When a suitcase latch is released, its hasp should fly up by itself. This spring does it, sitting round the hasp's pin. Distances are from the pin's axis.

- Pin: 2.5 mm across. Between the ears of the hasp's base there is 22.8 mm of room along it.
- With the hasp shut, the base plate's face lies 9.3 mm below the axis and the hasp's underside 5.5 mm above it. The spring pushes these two apart.
- Torque: at least 60 N mm with the hasp shut, and still some push after it has opened by 70 degrees.
- Damp air, a little grease, and no later adjustment.
- Two per case, 40,000 a year.

The push must last through 70 degrees, so the spring needs a long wind-up and many coils. I choose a torsion spring of 1 mm stainless spring wire, type 301, which needs no plating against damp.

It has about 13 turns on a mean diameter of 4.6 mm. Wound 110 degrees (1.92 rad) with the hasp shut, it gives 190,000 x 1⁴ x 1.92 / (64 x 4.6 x 13.3) = 93 N mm. After 70 degrees of opening, 40 are left, and 34 N mm. Wire of 0.8 mm in the same coil would give only 38 N mm shut. The bending stress is about 1,130 MPa, which hard-drawn spring wire stands.

The coil is 19.6 mm long over the wire, inside the 22.8 mm between the ears. Its 3.6 mm bore stays free of the pin as it tightens, and a pitch of 1.4 mm keeps the turns apart.

Two straight legs, about 10 and 7 mm long, reach the base and the hasp. Straight ends need no extra bends.

The model, in FreeCAD:

```python
"""Hasp spring, drawn as it sits wound in the shut hasp, with its legs 70 degrees apart.

Coil it with 13 turns on a mean diameter of 4.7 mm and its legs 180 degrees apart: the other 110 degrees are the wind-up.
Z is the pin's axis; the base's face lies toward +X and -Y, midway between them, and the hasp opposite.
"""

import FreeCAD as App
import Part
from FreeCAD import Vector
from math import cos, radians, sin

SHEET_T = 1.2
HASP_PIN_Z = 10.5
EAR_H = 5.5
COIL_R = 2.3
COIL_WIRE = 1
COIL_PITCH = 1.4
COILS = 13
COIL_SPLAYS = (45, 25)
COIL_LEGS = [(reach - (COIL_R + COIL_WIRE / 2) * cos(radians(splay))) / sin(radians(splay))  # on the base, and under the hasp
             for reach, splay in zip((HASP_PIN_Z - SHEET_T, EAR_H), COIL_SPLAYS)]
COIL_WRAP = 360 * COILS + 180 - sum(COIL_SPLAYS)
COIL_L = COIL_PITCH * COIL_WRAP / 360

helix = Part.Wire(Part.makeHelix(COIL_PITCH, COIL_L, COIL_R))
profile = Part.Wire(Part.makeCircle(COIL_WIRE / 2, Vector(COIL_R, 0, 0), Vector(0, -1, 0)))
coil = helix.makePipeShell([profile], True, True)

faces = sorted(coil.Faces, key=lambda face: face.CenterOfMass.z)
wrap = radians(COIL_WRAP)
directions = (Vector(0, -1, 0), Vector(-sin(wrap), cos(wrap), 0))
spring = coil
for end, direction, leg in zip((faces[0], faces[-1]), directions, COIL_LEGS):
    spring = spring.fuse(end.extrude(direction * leg))
spring.translate(Vector(0, 0, -COIL_L / 2))

result = spring
Part.show(result)
```
